This post joins a cleaning robot's chassis to its top deck at the left front, and holds the parts between them. Points are (ahead of the drive axle, above the chassis plate); "aside" is from the centre line.

- Chassis: M5 nuts at 228 and 256 ahead, 190 aside.
- Top deck: underside 455.5 up, M5 screw at 245 ahead, 190 aside.
- Inboard parts end at 175 aside. Tank shelf, M4: (230, 173.5), (260, 173.5), bringing about 100 N. Electronics tray, M4: (295, 139.5), (295, 421.5). Cable rail, M4: (338, 117.5).
- Front covers, screwed fore and aft at 193 aside: (275, 20.5), by an M4 screw from ahead into a nut pressed into this post; (402, 77.5), (385, 227.5), (360, 373.5), (354, 432.5), by 4.2 mm tapping screws from behind into the covers' bosses.
- Speaker, 50 square: (328, 306.5), two M3 screws, one 20 ahead and 20 below, one 20 behind and 20 above.
- Range sensor, M3: (327, 429.5), (341, 429.5).
- The lid's cables drop in near 312 ahead at the top.
- The right-hand post is the mirror image of this one. Only on that side, the recovery tank's level sensor, 14 wide, 34 high and 11.5 thick, sits inboard at (230, 421.5), with M3 screws 13 above and below, and its cable is tied to the web.
- 2,000 a year; damp air.

Many fixing points lie in one upright plane and the rest stand square to it, which suits one folded sheet. It is 2 mm S235, laser-cut, folded and powder-coated.

The web lies against the inboard parts at 175 aside. Its front edge steps forward and back to reach the five cover points, where tabs 18 mm high fold outward. Foot and head fold outward too, so their screws can be reached from the open flank.

Strength is no issue: 100 N on a leg of 52 × 2 mm is 1 MPa. Sideways stiffness is. That leg alone has 52 × 2³/12 = 35 mm⁴, so a lip 18 mm deep is folded inward along its rear edge, below the shelf. It stands 16 mm off the web, and about their common axis the two have 35 + 2 × 16³/12 + 9² × 104 × 32/136 = 2700 mm⁴.

A 46 mm hole opens behind the speaker, and a notch in the upper edge takes the lid's cables. The web also has two large windows, slots for cable ties, and a small rectangular opening with two screw holes near the top. The slots and the small opening serve only the right-hand post, for the level sensor and its cable; with them in both, one blank can be folded to either hand.

CAD program (CadQuery, mm):

```python
"""Left front upright. x = 0 on the drive axle, the front toward -x, left toward -y; z = 0 on the floor, with the chassis plate's upper face at 222.5."""

import math
import cadquery as cq

WALL = 3
SLOT_FLOOR_Z = 226
GRILLE_AT = (-328, 529)
EYE_AT = (150, 652)
WELL_Z = 243
WELL_SEAT_X = -275
BOSS_Y = 193
NOSE_SEATS = ((-402, 300), (-385, 450))  # (x, z) of the bosses' ends
VISOR_SEATS = ((-360, 596), (-354, 655))
GLIDE = (20, 0.5)
SHEET_T = 2
CHASSIS_Z = SLOT_FLOOR_Z - WALL - GLIDE[1]
UPRIGHT_Y, FOOT_Y, FLANGE_END_Y = 175, 190, 202
FRONT_LEG = (-266, -218)
FEET_X = (-256, -228, 47, 67)
TOP_SCREWS_X = (-245, 28)
TOP_Z = 680
SHELF_Z = 410
SHELF_SCREW_Z = 396
SHELF_SCREWS_X = (-260, -230, 30, 60)
TRAY_SCREWS = ((-295, 362), (-295, 644))
CLINCH_HOLE = {3: 4.2, 4: 5.4, 5: 6.4, 6: 8.7}
TANKS_X = {"recovery": -183, "clean": -4}
FLUTES_X = (-47, 47)
FULL_Z = 652
SOUND_HOLES = ((-20, -20), (20, 20))
EYE_SCREWS_X = (-341, -327)
RAIL_SCREWS = ((-338, 340),)
UPRIGHT_TIES = {"post": (-236, 419, 0), "upper": (-231, 530, 90)}


def folded(plane, corner, legs, start, end):
    """Sheet folded once with an inner radius of one thickness. corner: where the outer faces meet; legs: their signed lengths."""
    (u, v), (du, dv) = corner, legs
    tu, tv = math.copysign(SHEET_T, du), math.copysign(SHEET_T, dv)
    return (
        cq.Workplane(plane)
        .workplane(offset=start)
        .moveTo(u + du, v)
        .lineTo(u + 2 * tu, v)
        .tangentArcPoint((u, v + 2 * tv), relative=False)
        .lineTo(u, v + dv)
        .lineTo(u + tu, v + dv)
        .lineTo(u + tu, v + 2 * tv)
        .tangentArcPoint((u + 2 * tu, v + tv), relative=False)
        .lineTo(u + du, v + tv)
        .close()
        .extrude(end - start)
    )


def window(us, vs, r=5):
    """An opening with round corners through the web."""
    return (
        cq.Workplane("XZ", origin=(sum(us) / 2, -UPRIGHT_Y, sum(vs) / 2))
        .rect(us[1] - us[0], vs[1] - vs[0])
        .extrude(SHEET_T)
        .edges("|Y")
        .fillet(r)
    )


def around(centre, offsets):
    return [(centre[0] + u, centre[1] + v) for u, v in offsets]


FULL_SENSOR_AT, FULL_SENSOR_SCREWS = (TANKS_X["recovery"] + FLUTES_X[0], FULL_Z - 8), ((0, -13), (0, 13))
FULL_SENSOR_PASS = (18, 17)  # on the right-hand post, the tank's level sensor goes through endwise, on its lead

(x0, x1), low, high = FRONT_LEG, CHASSIS_Z + 4.5, TOP_Z - 6.5
gap = 2 * SHEET_T + 0.5
seats = ((WELL_SEAT_X, WELL_Z), *NOSE_SEATS, *VISOR_SEATS)
edge = [(x + gap, z + dz) for x, z in seats for dz in (-12, 12)]

# web
outline = [(x1, high), (x1, low), (edge[0][0], low), (edge[0][0], edge[2][1]), *edge[2:-1], (edge[-1][0], high)]
post = (
    cq.Workplane("XZ", origin=(0, -UPRIGHT_Y, 0))
    .polyline(outline)
    .close()
    .extrude(SHEET_T)
    .cut(window((-372, -312), (364, 470), 12))
    .cut(window((-286, -244), (430, 620), 12))
    .cut(window((-320, -303), (high - 14, high + 10)))  # the lid's harness drops in here
    .cut(window(*[(at - size / 2, at + size / 2) for at, size in zip(FULL_SENSOR_AT, FULL_SENSOR_PASS)], 2))
)

small_holes = (
    around(GRILLE_AT, SOUND_HOLES)
    + around(FULL_SENSOR_AT, FULL_SENSOR_SCREWS)
    + [(x, EYE_AT[1]) for x in EYE_SCREWS_X]
)
shelf_screws = [(x, SHELF_SCREW_Z) for x in SHELF_SCREWS_X]
for d, spots in ((5, [*TRAY_SCREWS, *RAIL_SCREWS, *shelf_screws]), (46, [GRILLE_AT]), (3.4, small_holes)):
    holes = cq.Workplane("XZ", origin=(0, -UPRIGHT_Y, 0)).pushPoints(spots).circle(d / 2).extrude(SHEET_T)
    post = post.cut(holes)

# two slots beside each bridge that a cable tie goes round
for u, v, turn in UPRIGHT_TIES.values():
    offsets = [(0, -4.5), (0, 4.5)] if turn == 0 else [(-4.5, 0), (4.5, 0)]
    slots = (
        cq.Workplane("XZ", origin=(u, -UPRIGHT_Y, v))
        .pushPoints(offsets)
        .slot2D(9, 3.2, turn)
        .extrude(SHEET_T)
    )
    post = post.cut(slots)

# foot
flange = UPRIGHT_Y - FLANGE_END_Y
foot = folded("YZ", (-UPRIGHT_Y, CHASSIS_Z), (flange, 10), x0, x1).cut(
    cq.Workplane("XY", origin=(0, -FOOT_Y, CHASSIS_Z))
    .pushPoints([(x, 0) for x in FEET_X])
    .circle(5.5 / 2)
    .extrude(SHEET_T)
)

# head
head = folded("YZ", (-UPRIGHT_Y, TOP_Z - SHEET_T), (flange, -10), -270, x1).cut(
    cq.Workplane("XY", origin=(0, -FOOT_Y, TOP_Z - 2 * SHEET_T))
    .pushPoints([(x, 0) for x in TOP_SCREWS_X])
    .circle(6 / 2)
    .extrude(2 * SHEET_T)
)

# stiffening lip
lip = folded("XY", (x1 + gap, -UPRIGHT_Y - SHEET_T), (-10, 16 + SHEET_T), CHASSIS_Z + 8, SHELF_Z - 30)

post = post.union(foot).union(head).union(lip)

# a tab for each boss of the covers
for x, z in seats:
    tab = folded("XY", (x, -UPRIGHT_Y), (10, flange), z - 9, z + 9).cut(
        cq.Workplane("YZ", origin=(x, -BOSS_Y, z)).circle(CLINCH_HOLE[4] / 2).extrude(SHEET_T)
    )
    post = post.union(tab)

result = post
```
